We need the bottom rail that ties two legs of a control cabinet together, at the front and at the rear. That makes 120 a year.

Take the legs' lower end as zero height. The legs are 80 mm square, and their facing sides are 1,100 mm apart. Each has an 8.2 mm T-slot there, 20 mm in from the cabinet's outer face. Cross holes of 7 mm, at heights of 20 and 60 mm, let a hex key reach into the slot.

Floor clips spread in an 8.2 mm slot in the rail's inner side, at height 20. Door hinges at the front, and panel clips at the rear, fasten in a like slot in its top, 20 mm from the outer face. Panels begin at height 81.

It carries its share of a 26 kg floor and controller, up to 150 N, and keeps the frame square. The room is dry.

Clips and hinges both want 8.2 mm T-slots, so the rail is a length of stock 40 × 80 profile in 6063-T6. A plain tube would need brackets for each of them. The profile stands on edge, 80 mm high. That puts its side slots at heights 20 and 60 and its top slot 20 mm from the outer face.

It is sawn to 1,100 mm, the gap between the legs. The profile's two cores, 6.8 mm across and 40 mm apart, line up with the key holes. Both are tapped M8, 20 mm deep, at each end. Button-head screws in these threads slide down the legs' slots and are tightened through the key holes. Two screws at each end resist racking better than one on the centreline.

No other machining is needed. Square, accurate saw cuts matter most, because the end faces set the frame's angle. The rail is powder coated, with the threads masked.

The model, in build123d:

```python
"""Long rail, drawn along z with y up. y = 0 is its mid-height, 40 mm above the legs' lower end."""

import math
from collections import namedtuple
from build123d import *

CORE = {2.5: 2.05, 3: 2.5, 4: 3.3, 5: 4.2, 6: 5, 8: 6.8, 10: 8.5, 12: 11, 16: 14, 20: 18.5}
CLEAR = {2.5: 2.9, 3: 3.4, 4: 4.5, 5: 5.5, 6: 6.6, 8: 9, 10: 11}
SPOT = {2.5: 5.2, 3: 6.5, 4: 8.2, 5: 9.5, 6: 11.5, 8: 14.5, 10: 18}  # counterbores
FLIP = Rot(180, 0, 0)


def grid(xs, ys):
    return [(x, y) for x in xs for y in ys]


def pair(half, middle=0):
    return middle - half, middle + half


def on(points, z=0):
    """Places on a face that looks up. A hole or screw goes down a place's z."""
    return [Pos(x, y, z) for x, y in points]


def under(points, z=0):
    return [Pos(x, y, z) * FLIP for x, y in points]


def facing(way, *points):
    return [Location(Plane(point, z_dir=way)) for point in points]


def outline(corners):
    """A face from corners (x, y); a third number is a chamfer there, or a radius if it is negative."""
    points, spans = [Vector(c[0], c[1]) for c in corners], []
    for k, (corner, here) in enumerate(zip(corners, points)):
        size = corner[2] if len(corner) > 2 else 0
        back, ahead = (points[k - 1] - here).normalized(), (points[(k + 1) % len(points)] - here).normalized()
        half = math.acos(max(-1, min(1, back.dot(ahead)))) / 2
        reach = size if size >= 0 else -size / math.tan(half)
        middle = here + (back + ahead).normalized() * (size - size / math.sin(half)) if size < 0 else None
        spans.append((here + back * reach, middle, here + ahead * reach))
    edges = []
    for (start, middle, end), following in zip(spans, spans[1:] + spans[:1]):
        if (end - start).length > 1e-6:
            edges.append(Edge.make_line(start, end) if middle is None else Edge.make_three_point_arc(start, middle, end))
        if (following[0] - end).length > 1e-6:
            edges.append(Edge.make_line(end, following[0]))
    face = Face(Wire(edges))
    return face if face.normal_at().Z > 0 else -face


def hole(places, *wall):
    """Holes whose wall is given as (diameter, depth) from the mouth down."""
    tool = Solid.revolve(Plane.XZ * outline([(0, -wall[0][1]), *((d / 2, -z) for d, z in wall), (0, -wall[-1][1])]), 360, Axis.Z)
    with Locations(*places):
        add(tool, mode=Mode.SUBTRACT)


Bore = namedtuple("Bore", "kind place size depth above")
HOLE_TABLE = []  # every hole that was drawn, for those who program the machines


def listed(kind, places, size, depth, above=0):
    HOLE_TABLE.extend(Bore(kind, place, size, depth, above) for place in places)
    return places


def drill(places, d, depth, above=0):
    hole(listed("drill", places, d, depth, above), (d, -above), (d, depth))


def thread(places, m, depth):
    """A thread that runs through, or into a hole that is there."""
    hole(listed("thread", places, m, depth), (m, 0), (m, depth))


def counterbore(places, m, grip, sink):
    """The places are the seats of the heads."""
    hole(listed("counterbore", places, m, grip, sink), (SPOT[m], -sink), (SPOT[m], 0), (CLEAR[m], 0), (CLEAR[m], grip))


WIDTH = 1260
CELL = 40  # slot pitch of the 40 series profile
LEG = 2 * CELL
SLOT, LIP = 8.2, 4.3  # slot 8: opening and lip
SLOT_SHAPE = [(SLOT / 2, 0), (SLOT / 2, LIP), (10, LIP), (10, 8), (4.3, 13.5)]  # across, depth
CELL_VOID = [(13.5, 4.3), (7.5, 10), (7.5, 17.5)]  # between two cells: along, across
CORNER_VOID, LEG_VOID = (12.5, 17.5), 12
LONG_RAIL = WIDTH - 2 * LEG
RAIL_THREAD = 20
KEY_HOLE = 7
TIE_SINK = 14


def slotted_section(cells_x, cells_y):
    """The outer corners, the voids and the core holes of a 40 series profile."""
    corners, voids = [], []
    for turn, (cells, depth) in enumerate([(cells_x, cells_y), (cells_y, cells_x)] * 2):
        half, edge = cells * CELL / 2, -depth * CELL / 2
        side = [(-half, edge, -2)]
        for middle in (-half + CELL * (k + 0.5) for k in range(cells)):
            side += [(middle - u, edge + v) for u, v in SLOT_SHAPE] + [(middle + u, edge + v) for u, v in SLOT_SHAPE[::-1]]
        corners += [quarter_turned(corner, turn) for corner in side]
        near, far = CORNER_VOID
        voids.append([quarter_turned((-half + CELL / 2 - u, edge + CELL / 2 - v), turn) for u, v in ((far, far), (near, far), (near, near), (far, near))])
    arm = [(-u, -v) for u, v in CELL_VOID] + [(u, -v) for u, v in CELL_VOID[::-1]]
    if cells_x == 1:
        voids.append([quarter_turned(corner, turn) for turn in (1, 3) for corner in arm])
    else:
        arm = [(-CELL_VOID[0][0], -CELL / 2 + CELL_VOID[0][1]), *((u, v - CELL / 2) for u, v in arm), (CELL_VOID[0][0], -CELL / 2 + CELL_VOID[0][1]), (LEG_VOID, -LEG_VOID)]
        voids.append([quarter_turned(corner, turn) for turn in range(4) for corner in arm])
    return corners, voids, grid(pair(CELL / 2) if cells_x > 1 else [0], pair(CELL / 2)), CORE[8]


def quarter_turned(corner, turns):
    x, y = corner[:2]
    for _ in range(turns):
        x, y = -y, x
    return (x, y, *corner[2:])


def extruded(section, z0, z1):
    corners, voids, cores, core_d = section
    with BuildSketch(Plane.XY.offset(z0)) as sketch:
        add(outline(corners))
        add([outline(void) for void in voids], mode=Mode.SUBTRACT)
        with Locations(*cores):
            Circle(core_d / 2, mode=Mode.SUBTRACT)
    extrude(sketch.sketch, z1 - z0)


RAIL_CORES = grid([0], pair(CELL / 2))
length = LONG_RAIL
tie = None
keys = ()

with BuildPart() as bar:
    extruded(slotted_section(1, 2), 0, length)
    thread(on(RAIL_CORES, length), 8, RAIL_THREAD)
    if keys:
        drill(facing((1, 0, 0), *((CELL / 2, y, z) for _, y in RAIL_CORES for z in keys)), KEY_HOLE, CELL)
    if tie:
        counterbore(facing((0, 1, 0), (0, CELL - TIE_SINK, tie)), 8, LEG - TIE_SINK, TIE_SINK)
    else:
        thread(under(RAIL_CORES), 8, RAIL_THREAD)

result = bar.part
```
